One side of a robot's forearm holds the belt drive of its wrist. This part covers it, and takes the knocks when the arm brushes a fixture.

Datum: the wrist axis and the cover's joint face; x forwards, z up.

- Joint outline: a band round circles (x, z, radius) (−354, 14, 14), (0, 0, 52), (−200, −80, 200) and (−354, 92, 14), drawn in below by a hollow arc of radius 220 about (−195, −204). A 1 mm gasket lies under it.
- M4 screws at about (−361, 52), (−265, 16), (−45, −27), (31, ±33), (−129, 100), (−272, 107).
- Pulleys and shaft ends stand up to 15.2 mm out from the joint face: 38 mm across at (0, 0), 25 mm at (−244, 75).
- Weld spatter and dust outside. Far out on the arm, so light.
- 400 a year.

Spatter and knocks ask for metal, and a deep curved shell at 400 a year does not pay for press or die-casting tools. I cast it in A356 in sand, then face the joint and counterbore the screws.

The shell is 22 mm high with 4 mm walls. Its roof lies 18 mm above the joint face, 2.8 mm clear of the pulleys and shaft ends. The sides lean 3° so that the pattern draws, and the outer edge is rounded to 12 mm so that it slides off what it touches.

At each of the seven screws a boss about 15 mm across runs the full height inside. An 8.4 mm counterbore sinks the head and leaves 6 mm under it, so short screws do and no head stands out to catch spatter or a cable. Beside the head it thins the outer wall to 1.8 mm, and from 16 mm above the joint face it breaks out through the rounded edge; the sharp lip there has to be broken after machining.

The part in build123d (millimetres):

```python
"""Far cover. The wrist axis is at x = 640; the joint face is y = 0, and the cover stands out toward +y."""

import math
from functools import cache
from typing import NamedTuple
from build123d import *

FOREARM = 640
PITCH = {3: 0.5, 4: 0.7, 5: 0.8, 6: 1, 8: 1.25, 10: 1.5, 12: 1.75, 14: 2, 16: 2, 25: 1.5, 32: 1.5}  # M25 and M32 are fine threads
TAP_DRILL = {3: 2.5, 4: 3.3, 5: 4.2, 6: 5, 8: 6.8, 10: 8.5, 12: 10.2, 14: 12, 16: 14, 25: 23.5}
CLEAR = {3: 3.4, 4: 4.5, 5: 5.5, 6: 6.6, 8: 9, 10: 11, 12: 13.5, 14: 15.5, 16: 18, 25: 25.5, 32: 32.5}
FACE_GROOVE = (2.5, 1.6)
DRILL_POINT = 140
LEAD_IN = 0.5
WELL_SLANT = 50
FORK = [(286, 14, 14), (445, -204, -220), (FOREARM, 0, 52), (440, -80, 200), (286, 92, 14)]
FORK_COVER_H, FORK_COVER_WALL, FORK_COVER_GRIP, FORK_COVER_BOSS, FORK_SCREW_INSET = 22, 4, 6, 16, 6.5
FORK_SCREWS_NEAR = [(277, 52), (375, 12), (539, 2), (672, -34), (672, 34), (512, 101), (368, 109)]
FORK_SCREWS_FAR = [*FORK_SCREWS_NEAR[:2], (598, -21), *FORK_SCREWS_NEAR[3:]]  # clear of the belt between the two pulleys
WAYS = {"+X": (1, 0, 0), "-X": (-1, 0, 0), "+Y": (0, 1, 0), "-Y": (0, -1, 0), "+Z": (0, 0, 1), "-Z": (0, 0, -1),
        "/X": (math.sin(math.radians(WELL_SLANT)), 0, math.cos(math.radians(WELL_SLANT)))}
CUT = Mode.SUBTRACT


def facing(way, at=(0, 0, 0)):
    return Plane(at, x_dir=(0, 1, 0) if way[1] == "X" else (1, 0, 0), z_dir=WAYS[way])


def polar(r, degrees):
    return r * math.cos(math.radians(degrees)), r * math.sin(math.radians(degrees))


def spots(axis, level, points, about=(0, 0)):
    """Points in a plane across an axis; their two numbers are the other two axes, in the order x, y, z."""
    k = "XYZ".index(axis[-1])
    return [(*p[:k], level, *p[k:]) for p in ((u + about[0], v + about[1]) for u, v in points)]


def outline(corners):
    """A face from its corners: (x, y), or (x, y, radius)."""
    face = Face(Wire.make_polygon([c[:2] for c in corners]))
    for x, y, *radius in corners:
        if radius:
            face = face.fillet_2d(radius[0], [min(face.vertices(), key=lambda v: math.dist((v.X, v.Y), (x, y)))])
    return face


def disc(d, at=(0, 0)):
    return Face(Wire.make_circle(d / 2, Plane((*at, 0))))


def wrap(circles, inset=0):
    """The face inside a band laid anticlockwise round circles (x, y, r); it passes inside those with a negative r."""
    circles = [(x, y, r - inset) for x, y, r in circles]
    pairs = list(zip(circles, circles[1:] + circles[:1]))
    normals = [math.degrees(math.atan2(b[1] - a[1], b[0] - a[0]) - math.acos((a[2] - b[2]) / math.dist(a[:2], b[:2]))) for a, b in pairs]
    on = lambda c, angle: Vector(c[:2]) + Vector(polar(c[2], angle))
    edges = []
    for (a, b), before, after in zip(pairs, normals[-1:] + normals, normals):
        turn = (after - before) % 360 - (360 if a[2] < 0 else 0)
        edges += [Edge.make_three_point_arc(on(a, before), on(a, before + turn / 2), on(a, after)), Edge.make_line(on(a, after), on(b, after))]
    return Face(Wire(edges))


def prism(face, axis, start, end, mode=Mode.ADD, draft=0):
    """Extrudes a face along an axis from start to end."""
    plane = {"X": Plane.YZ.offset(start), "Y": Plane.XZ.offset(-start), "Z": Plane.XY.offset(start)}[axis]
    way = Vector(WAYS["+" + axis]) * math.copysign(1, end - start)
    face = plane * face
    return extrude(face if face.normal_at().dot(way) > 0 else -face, abs(end - start), taper=draft, mode=mode)


def sloped(circles, start, end, inset, draft, mode=Mode.ADD):
    """The wrap of some circles, lofted along Y from start to end with draft."""
    lean = abs(end - start) * math.tan(math.radians(draft))
    return loft([Plane.XZ.offset(-start) * wrap(circles, inset), Plane.XZ.offset(-end) * wrap(circles, inset + lean)], ruled=True, mode=mode)


def spin(points, at=Plane.XY, mode=Mode.ADD):
    """Revolves corners (r, z) or (r, z, radius) about a plane's normal."""
    return revolve(at.location * (Plane.XZ * outline(points)), Axis(at.origin, at.z_dir), mode=mode)


def on_edge(face, points):
    """The points of a face's outline that lie nearest to those given."""
    return [tuple(round(v, 1) for v in tuple(face.outer_wire().closest_points(Vector(p))[0])[:2]) for p in points]


def rim(part, axis, end):
    """The edges of a part at its low (0) or high (-1) end."""
    return part.edges().group_by(getattr(Axis, axis))[end]


class Cut(NamedTuple):
    """Like holes, cut from one side. kind: tap, drill, ream, pocket (flat floor), seat (a pocket that fits), groove (for an O-ring) or slot."""
    name: str
    kind: str
    way: str
    spots: list
    d: float
    depth: float
    above: float = 0  # metal that stands over the mouth
    beyond: float = 1  # the drill goes this much deeper than the reamer
    run: tuple = ()  # from a slot's one end to its other

    @property
    def drilled(self):
        """How deep the drill's full diameter goes."""
        return self.depth + (2 * PITCH[self.d] if self.kind == "tap" else self.beyond if self.kind == "ream" else 0)

    def profile(self):
        r, top = self.d / 2, self.above + 0.01
        if self.kind == "groove":
            return [(r + side * FACE_GROOVE[0] / 2, z) for side, z in ((-1, top), (1, top), (1, -self.depth), (-1, -self.depth))]
        if self.kind in ("pocket", "seat"):
            mouth = [(r + LEAD_IN, top), (r + LEAD_IN, 0), (r, -LEAD_IN)] if self.kind == "seat" else [(r, top)]
            return [(0, top), *mouth, (r, -self.depth), (0, -self.depth)]
        core = TAP_DRILL[self.d] / 2 if self.kind == "tap" else r - 0.1 if self.kind == "ream" and self.beyond else r
        point = core / math.tan(math.radians(DRILL_POINT / 2))
        step = [(r, -self.depth), (core, -self.depth)] if core < r else []
        return [(0, top), (r, top), *step, (core, -self.drilled), (0, -self.drilled - point)]

    def places(self, lift=0):
        return [facing(self.way, spot).offset(lift).location for spot in self.spots]


def cuts(*features):
    return {f[0]: Cut(*f) for f in features}


def machine(features):
    """Cuts holes, pockets and seats from the part that is being built."""
    for feature in features.values():
        if feature.kind == "slot":
            end = tuple(facing(feature.way).to_local_coords(Vector(feature.run)))[:2]
            tool = prism(wrap([(0, 0, feature.d / 2), (*end, feature.d / 2)]), "Z", feature.above + 0.01, -feature.depth, Mode.PRIVATE)
        else:
            tool = spin(feature.profile(), mode=Mode.PRIVATE)
        add([tool.moved(place) for place in feature.places()], mode=CUT, clean=False)


FORK_SCREWS = {side: on_edge(wrap(FORK, FORK_SCREW_INSET), points) for side, points in ((1, FORK_SCREWS_FAR), (-1, FORK_SCREWS_NEAR))}


def fork_cover_cuts(side):
    out = "+Y" if side > 0 else "-Y"
    return cuts(
        ("screw pockets", "pocket", out, spots("Y", side * FORK_COVER_H, FORK_SCREWS[side]), 8.4, FORK_COVER_H - FORK_COVER_GRIP),
        ("screw holes", "pocket", out, spots("Y", side * FORK_COVER_GRIP, FORK_SCREWS[side]), CLEAR[4], FORK_COVER_GRIP + 0.1))


@cache
def fork_cover_skin(side):
    with BuildPart() as cover:
        sloped(FORK, 0, side * FORK_COVER_H, 0, 3)
        fillet(rim(cover, "Y", -(side > 0)), 12)
    return cover.part


@cache
def fork_cover_rooms(side):
    with BuildPart() as room:
        sloped(FORK, -side * 4, side * (FORK_COVER_H - FORK_COVER_WALL), FORK_COVER_WALL, 3)
        fillet(rim(room, "Y", -(side > 0)), 7.5)
        for point in FORK_SCREWS[side]:
            prism(disc(FORK_COVER_BOSS, point), "Y", side * FORK_COVER_H, -side * 5, CUT, draft=2)
    return (room.part,)


side = 1
skin = fork_cover_skin(side)
rooms = fork_cover_rooms(side)
features = fork_cover_cuts(side)

with BuildPart() as piece:
    add(skin)
    for room in rooms:
        add(room, mode=CUT, clean=False)
    machine(features)

result = piece.part
```
